The electrics' door hangs on two lift-off hinges, and someone could defeat its lock by lifting the shut door off its pins. Design the small part on the door that prevents this, yet lets an electrician lift the open door away.

Take the doorway's top edge as datum. It is cut in a 1.2 mm steel skin. With the door shut, the inner face of the door's own 1.2 mm steel sheet stands 15.3 mm outside that skin. The hinge pins engage over 21 mm of lift. The hinge axis is upright, 7.5 mm outside the skin and 27.5 mm behind the doorway's rear edge; the part may sit anywhere along the top. It must swing clear as the door opens. Allow 100 N of upward pull on it. Dry indoor air; 60 a year.

The door has to rise 21 mm to come free, so anything that stops it within a few millimetres will do. I use an angle of 2 mm DC01 sheet, laser cut and folded once, welded to the door's back and coated with it.

One leg, 20 mm, lies flat on the door for the weld. The other reaches 28 mm inward. The skin ends 16.5 mm from the door's sheet, so the leg overlaps it by 11.5 mm. Its top is set 2 mm below the doorway's edge: the shut door rises 2 mm and stops.

The tab is 30 mm wide. With 100 N at the skin, about 14 mm from the welded leg, bending gives 1,400 / 20 = 70 MPa. Set 92 mm from the hinge axis, its tip leaves the doorway after about 10 degrees of swing, and the door then lifts off freely.

The part in CadQuery (millimetres):

```python
"""Door tab. Reaches under the doorway's top edge, so the door lifts off its pins only when it is open.

The origin is on the inner face of the door's sheet, level with the tab's top, 2 mm below the doorway's edge; y points up and z outward.
"""

import cadquery as cq

TAB_W = 30
TAB_FOOT = 20
TAB_REACH = 28
TAB_T = 2

# The section of a bent sheet: the bend has an inside radius of TAB_T.
result = (
    cq.Workplane("YZ")
    .moveTo(0, -TAB_REACH)
    .lineTo(0, -2 * TAB_T)
    .tangentArcPoint((-2 * TAB_T, 0), relative=False)
    .lineTo(-TAB_FOOT, 0)
    .lineTo(-TAB_FOOT, -TAB_T)
    .lineTo(-2 * TAB_T, -TAB_T)
    .tangentArcPoint((-TAB_T, -2 * TAB_T), relative=False)
    .lineTo(-TAB_T, -TAB_REACH)
    .close()
    .extrude(TAB_W / 2, both=True)
)
```
